Hollow shaft of a joint motor: it carries the magnets and drives the gear's cam. From the front bearing's front face, z rearward, mm:

- Cam: 25 bore, hub end at z 0 against the bearing's inner ring; inner web face at z -4.2. Six M2 screws on 21 reach z 0.3.
- Ball bearings, C3: 25 x 32 x 4 at z 0; 30 x 37 x 4 at z 20.1, its outer ring sprung forward by 25 N.
- Magnet ring on steel: 35 x 42 x 13, z 6.3 to 19.3, bonded.
- A slow tube runs inside: 16.4 outside to z 4.3, then a 16.56 sleeve. A 22 x 3 lip seal for it sits at z 4.8.
- Encoder carrier on the rear end, z 24.6: 22.38 pilot, 1.5 long; three M2 on 26.2, entering 4.
- 1.4 N m, 3,000 rpm, 113 N thrust, 90 °C.
- Light, for quick reversals. 1,500 a year.

Quick reversals ask for little inertia, and the magnets bring their own steel ring, so the shaft is 7075. At 90 °C it grows about 0.02 mm more than a steel bearing ring. Press fits would use up the bearings' clearance, so both journals slide on cold, at 24.99 and 29.98 mm.

The front end stops 0.2 mm short of the cam's web. The cam's screws then clamp the bearing's ring against a 27.4 mm shoulder, and that bearing takes the thrust. The rear ring is bonded against a 32 mm shoulder.

A 38 mm collar stops the magnet ring on its 34.96 mm seat. Under that seat the inside is relieved to 30 mm, which leaves a wall of 2.5 mm.

The 17.2 mm front bore clears the tube by 0.4 mm. Journals, magnet seat and seal seat are turned in one chucking, because they must share an axis. Both ends are then tapped.

CAD program (FreeCAD, mm):

```python
"""Rotor shaft, z rearward from its own front end: the front bearing's front face, the brief's zero, is at z = 4 here.
The Z_ stations count from the joint's output face."""

import math
import FreeCAD as App
import Part
from FreeCAD import Vector

EDGE = 0.3
FIT = 0.02  # play of a pilot, and of a bonded dowel or bearing
REGISTER = 0.01
M2, M25, M3 = 2, 2.5, 3
PITCH = {M2: 0.4, M25: 0.45, M3: 0.5}
RUN_OUT = 1.2  # the core hole goes this far past a blind thread
STEP_H, FLANGE_T, PILOT_L = 2, 2.5, 2.8
OUTPUT_BEARING = (30, 55, 10)
RACE_BORE, RACE_OD, RACE_W = OUTPUT_BEARING
RACE_SHIM = (45, RACE_OD, 0.2)
NUT_T = 2.5
SPLINE_W = 6.5
CUP_L = 26.5
BOSS_SUNK = 1
CAM_WEB = 5.5
CAM_PCD = 21
CAM_N = 6
CAM_SCREW = 10
CAM_ANGLES = [360 * k / CAM_N for k in range(CAM_N)]
STACK = 12
ROTOR_ID = 35
ROTOR_L = 13
BOND = 0.04  # play of the bonded seats of stator, rotor and magnet rings
FRONT_BEARING = (25, 32, 4)
REAR_BEARING = (30, 37, 4)
STAND_OFF = 0.2  # retainer and cam keep so far off their floors, and clamp the front bearing's rings
INNER_SEAL_OD, INNER_SEAL_W = 22, 3
SLEEVE_ROOM = 18
RETAINER_T = 2
SMALL_SCREW = 6
SHAFT_BORE, SHAFT_REAR_BORE, SHAFT_RELIEF_D = 17.2, 22.4, 30
FRONT_SHOULDER_D, REAR_SHOULDER_D, ROTOR_COLLAR_D, ROTOR_COLLAR_T = 27.4, 32, 38, 1
CARRIER_PCD = 26.2
CARRIER_ANGLES = [120 * k for k in range(3)]
CARRIER_WEB = 2
Z_FLANGE = 0.5
Z_RIM = Z_FLANGE + STEP_H
Z_BEARING_HOUSING = Z_RIM + FLANGE_T
Z_RACE_SHIM = Z_BEARING_HOUSING + PILOT_L
Z_RACE = Z_RACE_SHIM + RACE_SHIM[2]
Z_NUT = Z_RACE + RACE_W
Z_CUP = Z_NUT + NUT_T - BOSS_SUNK
Z_CUP_END = Z_CUP + CUP_L
Z_SPLINE = Z_CUP_END - SPLINE_W
Z_SHAFT = Z_SPLINE + CAM_WEB + STAND_OFF
Z_RETAINER = Z_CUP_END + 1.2
Z_FRONT_BEARING = Z_RETAINER + RETAINER_T
Z_INNER_SEAL = 54
Z_STACK = 56
Z_ROTOR = Z_STACK - (ROTOR_L - STACK) / 2
Z_REAR_BEARING = 69.3
Z_SPRING = Z_REAR_BEARING + REAR_BEARING[2]
Z_SHAFT_END = Z_SPRING + 0.5


def polar(d, angle):
    return d / 2 * math.cos(math.radians(angle)), d / 2 * math.sin(math.radians(angle))


def circle_of(d, angles, z=0):
    return [Vector(*polar(d, a), z) for a in angles]


def chamfered(corners):
    """The points (diameter, z) of a turned outline; a third number chamfers that corner."""
    points = []
    for before, (d, z, *size), after in zip(corners[-1:] + corners, corners, corners[1:] + corners[:1]):
        for other in (before, after) if size else ():
            share = size[0] / math.hypot((other[0] - d) / 2, other[1] - z)
            points.append((d + (other[0] - d) * share, z + (other[1] - z) * share))
        if not size:
            points.append((d, z))
    return points


def half_section(corners):
    """The face that a turned piece is revolved from."""
    points = [Vector(d / 2, 0, z) for d, z in dict.fromkeys(chamfered(corners))]
    return Part.Face(Part.makePolygon(points + points[:1]))


def turned(section):
    return section.revolve(Vector(0, 0, 0), Vector(0, 0, 1), 360)


def groove(top_d, floor_d, z, width):
    """The face of a square groove, outside or inside."""
    return half_section([(top_d, z), (floor_d, z), (floor_d, z + width), (top_d, z + width)])


def blind_hole(d, depth, core, core_depth):
    """A hole along +z, threaded or reamed to depth, with its drilled core and the drill's point beyond."""
    return turned(half_section([(0, 0), (d, 0), (d, depth), (core, depth), (core, core_depth), (0, core_depth + 0.3 * core)]))


def blind_thread(size, depth):
    return blind_hole(size, depth, size - PITCH[size], depth + RUN_OUT)


SHAFT_L, FRONT_SHOULDER, ROTOR_SEAT, REAR_SHOULDER, SEAL_SEAT = (
    z - Z_SHAFT for z in (Z_SHAFT_END, Z_FRONT_BEARING + FRONT_BEARING[2], Z_ROTOR, Z_REAR_BEARING, Z_INNER_SEAL))
FRONT_JOURNAL, REAR_JOURNAL = FRONT_BEARING[0] - REGISTER, REAR_BEARING[0] - FIT
SHAFT_SECTION = [
    (SHAFT_BORE, 0, EDGE), (FRONT_JOURNAL, 0, EDGE), (FRONT_JOURNAL, FRONT_SHOULDER), (FRONT_SHOULDER_D, FRONT_SHOULDER),
    (FRONT_SHOULDER_D, ROTOR_SEAT - ROTOR_COLLAR_T), (ROTOR_COLLAR_D, ROTOR_SEAT - ROTOR_COLLAR_T, EDGE), (ROTOR_COLLAR_D, ROTOR_SEAT),
    (ROTOR_ID - BOND, ROTOR_SEAT), (ROTOR_ID - BOND, ROTOR_SEAT + ROTOR_L, EDGE), (REAR_SHOULDER_D, ROTOR_SEAT + ROTOR_L),
    (REAR_SHOULDER_D, REAR_SHOULDER), (REAR_JOURNAL, REAR_SHOULDER), (REAR_JOURNAL, SHAFT_L, EDGE), (SHAFT_REAR_BORE, SHAFT_L, EDGE),
    (SHAFT_REAR_BORE, SEAL_SEAT + INNER_SEAL_W + 0.6), (INNER_SEAL_OD, SEAL_SEAT + INNER_SEAL_W), (INNER_SEAL_OD, SEAL_SEAT),
    (SLEEVE_ROOM, SEAL_SEAT), (SLEEVE_ROOM, SEAL_SEAT - 1), (SHAFT_BORE, SEAL_SEAT - 1)]
SHAFT_RELIEF = (SHAFT_REAR_BORE, SHAFT_RELIEF_D, ROTOR_SEAT + 2.5, 8.5)
CAM_THREAD, CARRIER_THREAD = CAM_SCREW - CAM_WEB + 0.8, SMALL_SCREW - CARRIER_WEB + 0.8

shaft = turned(half_section(SHAFT_SECTION))
shaft = shaft.cut(turned(groove(*SHAFT_RELIEF)))
cam_hole = blind_thread(M2, CAM_THREAD)
for point in circle_of(CAM_PCD, CAM_ANGLES):
    shaft = shaft.cut(cam_hole.translated(point))
carrier_hole = blind_thread(M2, CARRIER_THREAD).rotated(Vector(0, 0, 0), Vector(1, 0, 0), 180)
for point in circle_of(CARRIER_PCD, CARRIER_ANGLES, SHAFT_L):
    shaft = shaft.cut(carrier_hole.translated(point))

result = shaft
Part.show(result)
```
